Inside a drinks robot, a servo's link has to push up the lever of the bar measure above the glass. Your part joins link, guide and push pin. Measure x forward and y right from the glass's axis, z up from the table, with the pusher down.

- Guide: a miniature rail carriage, 20 wide and 40 high, centred at x = -60, z = 212; seat facing right at y = 29; four M3 threads, 15 along x and 16 in height.
- Link: its pivot screw, M4, at x = -96, z = 251, on the right side.
- Push pin: 10 across with a 14 mm flange, fixed by an M5 screw at x = -27, z = 272. It reaches left to the lever at y = 0.

The stroke is 42 up. The glass's rim is 80 across at z = 249, and the measure is 28 wide about the axis. The lever takes 40 N, or up to 90 N if it sticks. Spirits drip here daily. One per machine, 40 machines a year.

Spirits craze acrylic, and the pin loads this arm 29 mm out from its face, so it twists as well as bends. Aluminium 6061-T6 resists both: it is over twenty times as stiff in twist. I cut it by laser from 5 mm sheet and anodise it.

The plate lies flat against the guide's seat at y = 29 to 34, beside the measure. Its body is 28 wide, 8 more than the guide carriage. One branch runs back to the link, the other forward to the pin, 69 mm apart.

The front branch is 18 high, with its underside at z = 263, 14 above the glass. A stuck lever twists it with 90 N x 31.5 mm, which makes about 23 MPa, far below what the alloy yields at.

The link's hole is tapped M4, so its pivot screw holds in the plate. The pin's hole has clearance for M5 and the guide's four for M3. A short nose ends the front branch beyond the pin.

CAD program (FreeCAD, mm):

```python
"""Pusher arm. Aluminium: pin and link load it 69 apart, right under the outlets, where spirits would craze acrylic.

Drawn lying flat: x is the brief's x, and y is its height z. Here z = 0 is the arm's right face, at the brief's y = 34, and z runs left to the guide's seat.
"""

import math
import FreeCAD as App
import Part
from FreeCAD import Vector

THIN = 5
CLEAR = {3: 3.4, 4: 4.5, 5: 5.5}
CRANK_AT = (-88, 166)
CRANK_R = 22
CRANK_DOWN = -55
LINK_L = 105
WRIST_V = -96
GUIDE_V = -60
GUIDE_BLOCK = (39.9, 20, 10)
GUIDE_HOLES = (16, 15)
GUIDE_BLOCK_Z = 212
ARM_TIP = (-10, 281)
PUSH_AT = (-27, 272)


def about(middle, width):
    return middle - width / 2, middle + width / 2


def grid(middle, gaps):
    return [(a, b) for a in about(middle[0], gaps[0]) for b in about(middle[1], gaps[1])]


def holes(points, d):
    return [Part.makeCylinder(d / 2, THIN + 2, Vector(x, y, -1)) for x, y in points]


def rounded_outline(*corners):
    """A face through corners (x, y, radius)."""
    points = [Vector(x, y, 0) for x, y, _ in corners]
    arcs = []
    for i, (_, _, radius) in enumerate(corners):
        corner = points[i]
        back = (points[i - 1] - corner).normalize()
        ahead = (points[(i + 1) % len(points)] - corner).normalize()
        half = back.getAngle(ahead) / 2
        reach = radius / math.tan(half)
        middle = (back + ahead).normalize() * (radius / math.sin(half) - radius)
        arcs.append((corner + back * reach, corner + middle, corner + ahead * reach))
    edges = []
    for i, arc in enumerate(arcs):
        edges.append(Part.LineSegment(arcs[i - 1][2], arc[0]).toShape())
        edges.append(Part.Arc(*arc).toShape())
    return Part.Face(Part.Wire(edges))


def crank_pin(angle):
    return CRANK_AT[0] + CRANK_R * math.cos(math.radians(angle)), CRANK_AT[1] + CRANK_R * math.sin(math.radians(angle))


def wrist_z(angle):
    v, z = crank_pin(angle)
    return z + math.sqrt(LINK_L**2 - (v - WRIST_V) ** 2)


WRIST_AT = (WRIST_V, wrist_z(CRANK_DOWN))


def guide_block_screws():
    return grid((GUIDE_V, GUIDE_BLOCK_Z), GUIDE_HOLES[::-1])


(wrist_v, wrist), (push_v, push), (tip_v, tip) = WRIST_AT, PUSH_AT, ARM_TIP
rear, front = about(GUIDE_V, GUIDE_BLOCK[1] + 8)
low = GUIDE_BLOCK_Z - 15
outline = rounded_outline((rear, low, 4), (front, low, 4), (front, push - 9, 8), (push_v + 9, push - 9, 5), (push_v + 9, tip - 7, 2), (tip_v + 5, tip - 7, 4), (tip_v + 5, tip + 6, 4), (tip_v - 4, tip + 6, 4), (tip_v - 4, tip, 1), (rear, tip, 10), (wrist_v - 9, wrist + 6, 8), (wrist_v - 9, wrist - 8, 8), (rear, wrist - 18, 8))
arm = outline.extrude(Vector(0, 0, THIN))
arm = arm.cut(holes([WRIST_AT], 4) + holes([PUSH_AT], CLEAR[5]) + holes(guide_block_screws(), CLEAR[3]))

result = arm
Part.show(result)
```
